Under the stern of each float of an amphibious drone we need a foot that meets the ground before the water thruster does. It also helps the craft track straight.

Dimensions run aft from the forward screw row and down from the float's flat bottom. The bottom has M5 threads behind its skin in two rows, at 0 and 130 mm aft, each ±20 mm from the centreline. Flat ground is 64 mm down.

The thruster's duct begins 326 mm aft and reaches 51 mm down. Its nose cone covers 272 to 320 mm aft and reaches 18 mm down. Water must flow freely into the duct.

A tail-first touchdown puts 1,080 N upward on the aftmost point. Expect gravel, mud and river water. We need 120 a year.

The ground contact has to be far aft, yet the only fixings are well forward, so the part is a cantilevered fin under a flange. I print it in PA12 powder: it is tough, doesn't rust, and flange and fin come out as one piece without a tool.

The fin is 14 mm thick, to disturb little of the thruster's water. Its heel ends 318 mm aft, 8 mm ahead of the duct, and is 30 mm high there, which leaves 16 mm under the nose cone. The ground line is 13 mm below the duct.

From the heel the top edge climbs to the flange, so the depth grows with the bending. With 1,080 N at the tip, 170 mm behind the flange, the root, its edges rounded to 4 mm, sees 184 N m / 9,030 mm³ = 20 MPa.

The flange is 56 mm wide and 6 mm thick, with four 5.5 mm holes. The fin's lower corners are rounded to 12 mm so that it slides over stones.

CAD program (CadQuery, mm):

```python
"""Stern skeg. Its heel runs on under the thruster's cone and takes the ground before the duct.

x is 0 on the float's centreline. y runs forward, with the forward screw row at -739.8. z runs up from the ground, with the float's flat bottom at 64.
"""

import math
import cadquery as cq

CLEAR = {3: 3.4, 4: 4.5, 5: 5.5, 6: 6.6, 8: 8.4}
SIDES = (1, -1)
DIAGONAL = 2310
MOTOR_XY = DIAGONAL / 2 / math.sqrt(2)
ARM_ANGLE = 42
TIP_CLAMPS = (-115, -67)
STRUT_X = TIP_CLAMPS[0]
SADDLE_BOLT = 20
FOOT_Y = MOTOR_XY + STRUT_X * math.sin(math.radians(ARM_ANGLE))
FLOAT_KEEL = 64
BACKING_L = 56
SKEG_T, SKEG_FLANGE, SKEG_STEP_Y, SKEG_HEEL, SKEG_HEEL_H = 14, 6, -870, -1058, 30  # thickness of fin and flange, aft screw row, the heel's end and height

STERN_SKEG_Y = (-FOOT_Y, SKEG_STEP_Y)
STERN_SKEG_HOLES = [(s * SADDLE_BOLT, y) for y in STERN_SKEG_Y for s in SIDES]

aft, fore = min(STERN_SKEG_Y) - 18, max(STERN_SKEG_Y) + 18
profile = [(aft + 2, FLOAT_KEEL), (SKEG_HEEL, SKEG_HEEL_H), (SKEG_HEEL, 0), (fore - 50, 0), (fore - 2, FLOAT_KEEL)]


def below_keel(edge):
    return edge.Center().z < FLOAT_KEEL - 1


fin = (
    cq.Workplane("YZ", origin=(-SKEG_T / 2, 0, 0))
    .polyline(profile)
    .close()
    .extrude(SKEG_T)
    .edges("|X")
    .filter(below_keel)
    .fillet(12)
    .faces("|X")
    .edges()
    .filter(below_keel)
    .fillet(4)
)

flange = (
    cq.Workplane("XY", origin=(0, (aft + fore) / 2, FLOAT_KEEL - SKEG_FLANGE))
    .rect(BACKING_L, fore - aft)
    .extrude(SKEG_FLANGE)
    .edges("|Z")
    .fillet(10)
)

screws = (
    cq.Workplane("XY", origin=(0, 0, FLOAT_KEEL))
    .pushPoints(STERN_SKEG_HOLES)
    .circle(CLEAR[5] / 2)
    .extrude(-SKEG_FLANGE)
)

result = fin.union(flange).cut(screws)
```
